A hardened steel pin, 3 mm across, carries each finger of a prosthetic hand at the knuckle. The finger's two cheeks are printed nylon, too soft for the bare pin. One of these parts sits in each cheek, between pin and nylon.

- Cheek: 2.35 mm thick. The outer 0.3 mm of its hole is chamfered and carries nothing.
- Load: about 800 N on the pin, shared by two cheeks, changing in direction as the finger bends.
- Pressure on the nylon: 40 MPa at most.
- The pin must sit tight in this part, and this part tight in the cheek, without turning or creeping out.
- The pin is driven in from outside.
- Sweat reaches it, and it is visible.
- 2,000 a year.

The nylon's limit fixes the diameter. About 2 mm of each hole carries load, so a bare 3 mm pin would press with 800 / (2 × 3 × 2) = 67 MPa. At 5.5 mm outside the pressure falls to 36 MPa.

The length is 2.3 mm, just less than the cheek, so the sleeve cannot rub on the knuckle inside.

It is knurled outside, because a smooth press fit in nylon relaxes with time, while a knurl keeps its hold against turning. The bore is 2.98 mm, a press fit for the pin. A 0.3 mm chamfer at one end guides the pin in.

Turned from 7075 bar, it is far harder than the nylon and strong enough to keep its grip on the pin. Black anodising suits a visible part that meets sweat.

The model, in build123d:

```python
"""Pivot sleeve."""

from build123d import *

LOW = (Align.CENTER, Align.CENTER, Align.MIN)
HIGH = (Align.CENTER, Align.CENTER, Align.MAX)
PIN_FIT = 0.02
LEAD_IN = 0.3
PIVOT_D = 3
PIVOT_SLEEVE = (PIVOT_D, 5.5, 2.3)


def lead_in(diameter, depth=LEAD_IN):
    """Chamfers the mouth of a bore at each current location, which lies on the face and looks out of it."""
    Cone(diameter / 2, diameter / 2 + depth, depth, align=HIGH, mode=Mode.SUBTRACT)


def pin_sleeve(pin, outside, length):  # knurled outside
    with BuildPart() as part:
        add(sleeve(pin - PIN_FIT, outside, length))
        with Locations((0, 0, length)):
            lead_in(pin - PIN_FIT)
    return part.part


def sleeve(bore, outside, length, align=LOW):
    with BuildPart() as part:
        Cylinder(outside / 2, length, align=align)
        Cylinder(bore / 2, length, align=align, mode=Mode.SUBTRACT)
    return part.part


result = pin_sleeve(*PIVOT_SLEEVE)
```
